A 115 mm aluminium tube with a 3 mm wall is the post of a mobile robot, and this part joins its lower end rigidly to a steel support. All positions are from the tube's axis. The support has six M6 threads on a 150 mm circle, the first at 30 degrees, and two 5 mm dowels at (38, 66) and (-38, -66) that stand 8 mm proud. A cable grommet, 46 mm across, rises 2 mm from it in the middle. Four M4 pillars for a cover screw into this part at x = ±78.5, y = ±13.5. The joint must bear 150 N m in any direction and come apart for service. We build 1,000 robots a year.

The tube is aluminium, so the foot is too: a laser-cut disc of 6061-T6 that can be welded to it. Welding pulls a plate out of true, so the screw and dowel holes are drilled afterwards in a jig.

At 150 N m the worst screw pulls 4 x 150/(6 x 0.15) = 667 N. That acts 17.5 mm outside the tube, on about 60 mm of plate. With 10 mm of thickness the stress is 667 x 17.5/(60 x 10²/6) = 12 MPa, modest even beside a weld. The thickness also takes the dowels' 8 mm.

The disc is 176 mm across, which leaves 6 mm of metal outside the pillars' threads. The middle hole is 50 mm and clears the grommet by 2 mm all round.

The model, in OpenSCAD:

```openscad
// Post foot.

$fn = 192;

SHELL_SCREW = [78.5, 13.5];
FOOT_D = 176;
FOOT_T = 10;
FOOT_PCD = 150;
HARNESS_HOLE = 40;
FOOT_DOWELS = [[38, 66], [-38, -66]];
FLANGE_HOLE = HARNESS_HOLE + 10;
SIXTHS = [30:60:330];

function polar(radius, degrees) = radius * [cos(degrees), sin(degrees)];

FOOT_SCREWS = [for (a = SIXTHS) polar(FOOT_PCD / 2, a)];
SHELL_SCREWS = [for (t = [-1, 1], s = [-1, 1]) [s * SHELL_SCREW[0], t * SHELL_SCREW[1]]];

module holes(d, points) {
    for (p = points)
        translate(p) circle(d = d);
}

linear_extrude(FOOT_T)
    difference() {
        circle(d = FOOT_D);
        holes(FLANGE_HOLE, [[0, 0]]);
        holes(6.6, FOOT_SCREWS);
        holes(4, SHELL_SCREWS);
        holes(5.1, FOOT_DOWELS);
    }
```
